Twelve keys on a robot's hand grip need a soft cover that can be felt and pressed with gloves on. Under it lies a membrane foil 24.5 by 44.5 mm and 0.3 mm thick, glued to a flat plastic face with about 35 by 50 mm free. From the foil's centre, its contacts form a grid of three by four, 8.2 mm apart along the short side and 11 mm along the long one. The cover must keep splashes and polishing dust off the foil's edge and survive constant rubbing by hands. We build 1,000 grips a year, each with one cover.

Rubbing and bending call for an elastomer, and TPU wears well and is injection moulded in one shot. The gate is on the back, where its mark is glued over.

The sheet is 28 by 48 mm, so it overlaps the foil by 1.75 mm along the sides and by 1.65 mm at the foil's square corners, and hides its edge. With a flat back, which lies on the foil, the overlap would stand 0.3 mm clear of the plastic face, and splashes and dust could get in. So a rim 0.3 mm high runs all round the back and is glued to the plastic face with elastic polyurethane adhesive. The hollow inside it is 25 by 45 mm, which leaves the foil 0.25 mm of play on each side. The rim is 1.5 mm wide along the sides and 1.29 mm at the corners; on a sheet of 26 by 46 mm it would be 0.5 mm wide and open at the corners. Along its length the sheet leaves about 1 mm of the flat face free at each end. The sheet is 0.8 mm thick, thin enough to pass a finger's push to the contact below. Each key is a pad of 6.4 by 8.6 mm standing 0.6 mm higher, centred on its contact. That leaves grooves of 1.8 and 2.4 mm between keys, which a gloved finger can feel and in which the thin sheet flexes, so that a neighbour isn't pressed as well. Corners are rounded by 2 mm on the sheet, against peeling, and by 1.2 mm on the keys.

CAD program (FreeCAD, mm):

```python
"""Keypad."""

import FreeCAD as App
import Part
from FreeCAD import Vector

KEYPAD_L = 28
KEYPAD_W = 48
FOIL_ROOM = (25, 45, 0.3)  # hollow in the back for the foil; the rim round it is glued to the plastic face
KEY_PITCH = (8.2, 11)
KEY_SIZE = (6.4, 8.6)


def rounded_box(length, width, height, radius, center):
    """Box with rounded upright edges, center is the middle of its bottom."""
    box = Part.makeBox(length, width, height, center - Vector(length / 2, width / 2, 0))
    upright = [e for e in box.Edges if abs(e.Vertexes[0].Z - e.Vertexes[-1].Z) > height / 2]
    return box.makeFillet(radius, upright)


pad = rounded_box(KEYPAD_L, KEYPAD_W, 0.8 + FOIL_ROOM[2], 2, Vector(0, 0, -FOIL_ROOM[2]))
pad = pad.cut(Part.makeBox(*FOIL_ROOM, Vector(-FOIL_ROOM[0] / 2, -FOIL_ROOM[1] / 2, -FOIL_ROOM[2])))

keys = []
for i in range(3):
    for j in range(4):
        center = Vector((i - 1) * KEY_PITCH[0], (j - 1.5) * KEY_PITCH[1], 0.8)
        keys.append(rounded_box(*KEY_SIZE, 0.6, 1.2, center))
pad = pad.multiFuse(keys).removeSplitter()

result = pad
Part.show(result)
```
